Two floor rails of our welding positioner stand with their inner faces 846 mm apart. A roller chain runs between them and keeps two lifting screws in step. I need the member that ties the rails there and encloses the chain; 120 a year.

Take its axis as datum, 100 mm above the floor. Each rail has an 84 × 84 mm window centred on it, and the member is welded round that window. The chain loop is 54 mm wide. A bed 80 mm wide and 40 mm high lies inside on the bottom, its top 6 mm below the axis. A tensioning shoe hangs from the roof on an M10 screw, 395 mm to the right of the middle, and must slide from 5 to 30 mm in front of the axis. Chain pull reaches about 650 N. Dust and spatter fall on it.

A closed tube does both jobs: it ties the rails and, once the shoe's slot is covered, keeps spatter off the chain. I saw it from 100 × 100 × 4 mm hollow section in S355, 846 mm long, so it needs no bending or seam.

The bed fixes the inside. Its underside lies 46 mm below the axis, and a 100 mm tube with 4 mm walls has exactly that. The 92 mm opening also clears the rails' 84 mm windows by 4 mm all round, so the tube's ends land on solid rail for the weld.

The only cut is a slot in the top wall for the shoe's screw. It is 11 mm wide for M10, and its end centres lie 5 and 30 mm in front of the axis, which gives the whole adjustment. It is milled through the top wall alone; the bottom stays closed.

The slot is 36 mm long overall, and a 30 mm washer under the screw's head would leave up to 15.5 mm of it bare, right over the chain. So I ask the shoe's designer for a steel plate 70 × 30 × 3 mm in place of the washer, laid along the slot with an 11 mm hole in its middle. It reaches 35 mm each way from the screw, and the slot never reaches further than 30.5 mm, so it is covered at every setting of the shoe. With the shoe fully forward the plate stands 15 mm out past the tube's front face, and needs that room kept free.

The part in CadQuery (millimetres):

```python
"""Chain duct. The origin is on its axis, midway between the rails; z points right along the tube, y up and x to the rear."""

import cadquery as cq

M10_CLEAR = 11
TRACK = 463  # from the middle of the tube to the middle of each rail; it leaves the chain of 210 pitches 5.4 of slack for the shoe to take up
RAIL_W = 80
RAIL_IN = TRACK - RAIL_W / 2
DUCT = 100
DUCT_WALL = 4
SHOE_X = 395
SHOE_SLOT = (-30, -5)  # a plate of 70 x 30 under the screw's head covers it at every setting


def box_tube(wide, high, wall, length):
    bore = cq.Workplane("XY").box(wide - 2 * wall, high - 2 * wall, length).edges("|Z").fillet(wall)
    return cq.Workplane("XY").box(wide, high, length).edges("|Z").fillet(2 * wall).cut(bore)


slot = (
    cq.Workplane("XZ")
    .center(sum(SHOE_SLOT) / 2, SHOE_X)
    .slot2D(SHOE_SLOT[1] - SHOE_SLOT[0] + M10_CLEAR, M10_CLEAR)
    .extrude(-DUCT)
)
tube = box_tube(DUCT, DUCT, DUCT_WALL, 2 * RAIL_IN).cut(slot)

result = tube
```
